An electronic dispenser pipette moves its piston with a screw that rises through the motor without turning; the rotor is the nut. I need that screw, 8,000 a year.

All heights are from the axis of the carriage's cross pin.

- **Carriage:** the pin is 1.5 mm thick and crosses the screw's axis. The screw stands in a round seat 6.15 mm wide, from 1.8 mm below to 1.75 mm above the pin's axis.
- **Nut:** Tr4 x 1, 10 mm long, its lower face at 56.75 mm with the carriage at home. The carriage travels 53 mm up and 3.2 mm down from there. The whole nut must stay engaged.
- **Room:** the rotor's bore above the nut is 5 mm. At the top of the stroke a ceiling stands at 71.15 mm.

The piston needs up to 30 N either way; allow 45 N. The motor gives 22 N mm. The thread is greased, at 15 to 40 °C, and ethanol vapour may reach it.

Nut travel sets the length. Measured from the cross pin, the nut covers 3.75 to 13.75 mm at the top of the stroke and 59.95 to 69.95 mm at the bottom. I thread the screw from 3.25 to 70.25 mm, which makes it 72 mm long overall and leaves 0.9 mm under the ceiling.

The foot is 6 mm across and 3.5 mm high. It fills the carriage's seat and leaves 2.2 mm of steel on each side of the 1.55 mm cross hole. The same hole through the 3.35 mm blank would leave only 0.9 mm.

Stainless steel 304 resists the ethanol. The foot is cold headed: it takes 11 mm of blank, over three diameters, so it is upset in two blows. The thread is then rolled, with 1.5 mm of run-out because the dies cannot reach the shoulder. The cross hole is drilled in a jig.

With a thread core of about 2.7 mm, 45 N gives 45 / 5.7 = 8 MPa.

The model, in FreeCAD:

```python
"""Lead screw. z = 0 is the underside of the foot, 1.75 mm below the cross pin's axis."""

import FreeCAD as App
import Part
from FreeCAD import Vector

THREAD_D = 4
LEAD = 1
RAIL_Y = 6
SCREW_FOOT = (6, 3.5)
SCREW_LENGTH = 72
SCREW_RUNOUT = 1.5
CROSS_HOLE = 1.55
SCREW_BLANK = THREAD_D - 0.65 * LEAD

foot = Part.makeCylinder(SCREW_FOOT[0] / 2, SCREW_FOOT[1])
foot = foot.makeChamfer(0.3, [e for e in foot.Edges if abs(e.CenterOfMass.z) < 1e-6])

thread_z = SCREW_FOOT[1] + SCREW_RUNOUT
runout = Part.makeCylinder(SCREW_BLANK / 2, SCREW_RUNOUT, Vector(0, 0, SCREW_FOOT[1]))
thread = Part.makeCylinder(THREAD_D / 2, SCREW_LENGTH - thread_z, Vector(0, 0, thread_z))
cross_hole = Part.makeCylinder(
    CROSS_HOLE / 2, 2 * RAIL_Y, Vector(-RAIL_Y, 0, SCREW_FOOT[1] / 2), Vector(1, 0, 0)
)

screw = foot.multiFuse([runout, thread]).removeSplitter()
screw = screw.cut(cross_hole)

result = screw
Part.show(result)
```
